A wire terminal is tightened by a screw that turns but does not advance: it draws a threaded cage towards its head. Depths are in mm below the terminal's plastic face.

What it meets:
- a round opening, diameter 4.3, down to 1.9; the screw must never come out through it;
- a bore of 5.35 below that, through which the screw is loaded from behind;
- the cage's M3 × 0.5 thread, which lies between 5.9 and 10.6 over its stroke;
- a fixed brass tongue at 11, on which the screw's tip stands.

It must accept a size 1 cross driver and a 0.8 × 4 flat blade, and survive 1 N·m. Indoor cabinets, −40 to 55 °C. Eight per product, 4,000,000 a year.

Opening and tongue leave 9.1 mm, and the screw fills 9 mm of it: a head 2 mm high and a shank of 7 mm. It is trapped both ways with 0.1 mm of play.

The head is 5.1 mm across, so it passes the bore but overlaps the opening's edge by 0.4 mm all round. Its edges are rounded by 0.2 mm.

Cold heading forms head and cross from 23MnB4 wire with almost no waste, which counts at four million a year. The thread is then rolled; it starts 1 mm below the head, above the cage's highest position.

At 1 N·m the thread's core twists at 16 × 1,000/(π × 2.39³) = 373 MPa. That calls for hardening, here to class 10.9. Zinc protects the surface.

The cross is 1.4 mm deep and leaves 0.6 mm of head beneath it. A slot 0.9 mm wide and deep runs right across for the flat blade. The tip is chamfered by 0.3 mm to start the cage's thread.

The model, in OpenSCAD:

```openscad
// Terminal screw. Cheese head with a cross recess and a slot; the origin is under the head.

$fn = 96;
eps = 0.01;

THREAD_D = 3;
PITCH = 0.5;
HEAD_D = 5.1;
HEAD_H = 2;
HEAD_R = 0.2;
SHANK_L = 7;
TIP_CHAMFER = 0.3;
NECK_D = THREAD_D - 0.65 * PITCH;  // the blank, where no thread is rolled
NECK_L = 2 * PITCH;
CROSS_L = 3.3;  // ISO 4757 H1, with straight wings
CROSS_W = 0.9;
CROSS_DEPTH = 1.4;
CONE_D = 2.4;
CONE_FLOOR_D = 1;
DRIVE_SLOT_W = CROSS_W;  // ISO 1207 M3, for a blade of 0.8 x 4
DRIVE_SLOT_DEPTH = 0.9;

r = THREAD_D / 2;

function arc(centre, radius, from, to, steps = 16) =
    [for (i = [0 : steps])
        let (a = from + (to - from) * i / steps)
        centre + radius * [cos(a), sin(a)]];

module blank() {
    rotate_extrude()
        polygon(concat(
            [[0, -SHANK_L], [r - TIP_CHAMFER, -SHANK_L], [r, TIP_CHAMFER - SHANK_L],
             [r, -NECK_L], [NECK_D / 2, -NECK_L]],
            arc([NECK_D / 2 + HEAD_R, -HEAD_R], HEAD_R, 180, 90),
            arc([HEAD_D / 2 - HEAD_R, HEAD_R], HEAD_R, -90, 0),
            arc([HEAD_D / 2 - HEAD_R, HEAD_H - HEAD_R], HEAD_R, 0, 90),
            [[0, HEAD_H]]
        ));
}

module cross_recess() {
    // the cone keeps its slope up to eps above the head
    slope = (CONE_D - CONE_FLOOR_D) / 2 / CROSS_DEPTH;
    translate([0, 0, HEAD_H - CROSS_DEPTH])
        cylinder(h = CROSS_DEPTH + eps, r1 = CONE_FLOOR_D / 2, r2 = CONE_D / 2 + eps * slope);
    translate([0, 0, HEAD_H]) {
        cube([CROSS_L, CROSS_W, 2 * CROSS_DEPTH], center = true);
        cube([CROSS_W, CROSS_L, 2 * CROSS_DEPTH], center = true);
    }
}

module drive_slot() {
    translate([0, 0, HEAD_H])
        cube([2 * HEAD_D, DRIVE_SLOT_W, 2 * DRIVE_SLOT_DEPTH], center = true);
}

difference() {
    blank();
    cross_recess();
    drive_slot();
}
```
